We need a lengthwise rib to stiffen the 10 mm deck over the rear end of a heavy cart. Take the rear channel's flange tips as y = 0, forward positive, and the deck's underside as the top.

The rib starts at the flange tips, where the deck plate, welded to both, passes load into the channel. It ends against the face of a cross box beam at y = 857. On the way it crosses a 20 mm thick outrigger centred on y = 427. That plate is 120 deep and slotted from the top to half its depth, 15.6 wide. The channel and the box beam are also 120 deep, and the rib may not hang below them.

A payload's foot can put 24.5 kN anywhere on the deck. The rib is welded to deck, outrigger and beam. Four go into each cart, 240 a year.

Between the outrigger and the box beam the rib spans 430 mm. A 24.5 kN foot at mid-span bends it with 2.6 kN m if I ignore the help of the deck. A plate 15 thick and the full 120 deep has a modulus of 36 cm³, so the stress is 73 MPa, in S235.

The thickness also follows from the outrigger's 15.6 mm slot, which leaves 0.3 mm on each side. I cut the matching slot from below, 60 deep and 20.6 wide, centred 427 mm from the rear end. The two plates then slide into each other and stand square before they are welded.

The slot halves the rib's depth, but it lies at a support, away from the mid-span bending, and welds tie the plates together there. Laser cutting gives the 857 mm outline and the slot together.

The part in build123d (millimetres):

```python
"""Rear rib, drawn flat: x runs forward from the channel's flange tips (the brief's y), y up from the lower edge, so the deck lies at y = 120.

The constants for places along the cart count from its middle, forward positive.
"""

from build123d import *

LENGTH = 4800
OVERHANG = 13
BAND_H = 120
BAND_W = 60
BAND_Y = LENGTH / 2 - OVERHANG
INNER_Y = BAND_Y - BAND_W
PLATE_T = 20
RIB_T = 15
FIT_UP = 0.3
BOX_W = 100
DRIVE_Y = -1250
MOUNT_BEAM_YS = (DRIVE_Y - 170, DRIVE_Y + 170)
END_RIB_YS = (-1900, 2080)
REAR_RIB = (-INNER_Y, MOUNT_BEAM_YS[0] - BOX_W / 2)
CUT = Mode.SUBTRACT


def rib_slots(places, y):
    """Half-depth slots, by which the ribs cross each other."""
    for x, t in places:
        with Locations((x, y)):
            Rectangle(t + 2 * FIT_UP, BAND_H, mode=CUT)


span = REAR_RIB
crossings = END_RIB_YS[:1]

with BuildPart() as part:
    with BuildSketch():
        Rectangle(span[1] - span[0], BAND_H, align=Align.MIN)
        rib_slots([(y - span[0], PLATE_T) for y in crossings], 0)
    extrude(amount=RIB_T)

result = part.part
```
